Two cabinet doors meet with a 4 mm gap that lets rain in. Design the upright strip behind it, fixed to the left door; 300 a year.

x = 0 is the middle of the gap, y = 0 the shell's front face with the cabinet behind it, z = 0 the pad. Both doors' inner faces lie at y = -30. Their edge flanges, at x = ±2 to ±4, reach back to y = -4, but are notched to y = -23 from z = 115.5 to 143.5 and from 1336.5 to 1364.5. The right door's gasket, 18 wide and centred on x = 19, is 12 high and wants to be squeezed to 8.

The opening runs from z = 135 to 1345, and its sill and head stand forward to y = -22. At each end a 6 mm foam pad, fixed to the strip, should be squeezed to 4 against the frame.

At z = 730 the right door's lock swings a tongue 20 wide behind the strip, its front face at y = -0.8, reaching to x = 6. The strip must hold it. Stay left of x = 32, where the lock's guides stand on the right door. The left door's free edge also needs stiffening.

One folded section can catch the water, seat the gasket and stiffen the edge. I bend it from 1.5 mm galvanised DX51D.

A 14 mm foot is welded to the left door. From it a gutter goes back round both edge flanges: 30 mm wide inside, with its floor at y = -3, 1 mm behind the flanges. It then returns forward to a 14 mm lip at y = -22, which leaves the gasket its 8 mm. The depth of this hat shape is what stiffens the door's edge.

The lock's tongue passes 0.7 mm behind the gutter's floor and overlaps the section by 7.5 mm.

The strip is 1,202 long, 4 mm short of the frame at each end. There the floor is folded forward into a tab that carries the foam pad and, with sealant beside it, closes the gutter. To clear the bends of the gutter's corners, the tab stops 1.5 mm short of each side wall, and the corner reliefs leave holes 1.5 wide and 3 high, through which water would run into the cabinet. I therefore have these slits and holes filled with polyurethane sealant at both ends, after coating, so that the water leaves forward over the tab's edge. The sealant is wiped flush with the strip's end, and cures before the pads are glued on. The bends need a gooseneck punch. The strip is coated with the door.

The part in CadQuery (millimetres):

```python
"""Meeting strip. Here x runs from the cabinet's middle, so the middle of the gap is at x = -150; y and z are the brief's."""

import cadquery as cq

SHEET, THIN = 2, 1.5
SILL_Z = 135
HEAD_Z = 1345
LIP_OUT = 22
MEETING_X = -150
DOOR_FACE_Y = -32
SKIN_Y = DOOR_FACE_Y + SHEET
GUTTER_X = (-18, 12)
GUTTER_Y = -3
END_GAP = 4

(left, right), lip, low, high = (MEETING_X + x for x in GUTTER_X), -LIP_OUT, SILL_Z + END_GAP, HEAD_Z - END_GAP

# The corners of the four bends, on their inside and on their outside
inside = [(left - THIN, SKIN_Y + THIN), (left, GUTTER_Y), (right, GUTTER_Y), (right + THIN, lip + THIN)]
outside = [(left, SKIN_Y), (left - THIN, GUTTER_Y + THIN), (right + THIN, GUTTER_Y + THIN), (right, lip)]

strip = (
    cq.Workplane("XY", origin=(0, 0, low))
    .polyline([
        (left - 14, SKIN_Y), outside[0], inside[1], inside[2], outside[3], (right + 14, lip),
        (right + 14, lip + THIN), inside[3], outside[2], outside[1], inside[0], (left - 14, SKIN_Y + THIN),
    ])
    .close()
    .extrude(high - low)
)
for corners, radius in ((inside, THIN), (outside, 2 * THIN)):
    edges = [
        strip.edges(cq.selectors.NearestToPointSelector((x, y, (low + high) / 2))).val()
        for x, y in corners
    ]
    strip = strip.newObject(edges).fillet(radius)

for z in (low, high - 2 * THIN):
    notch = (
        cq.Workplane("XY", origin=(left - THIN, GUTTER_Y - THIN, z))
        .box(right - left + 2 * THIN, THIN - GUTTER_Y, 2 * THIN, centered=False)
    )
    strip = strip.cut(notch)

# they carry the end seals; the slits and corner reliefs beside them are filled with sealant after coating
tabs = (
    cq.Workplane("YZ", origin=(left + THIN, 0, 0))
    .polyline([
        (lip, high - THIN), (GUTTER_Y, high - THIN), (GUTTER_Y, low + THIN), (lip, low + THIN),
        (lip, low), (GUTTER_Y + THIN, low), (GUTTER_Y + THIN, high), (lip, high),
    ])
    .close()
    .extrude(right - left - 2 * THIN)
    .edges("|X and >>Y[-2]").fillet(THIN)
    .edges("|X and >Y").fillet(2 * THIN)
)

result = strip.union(tabs)
```
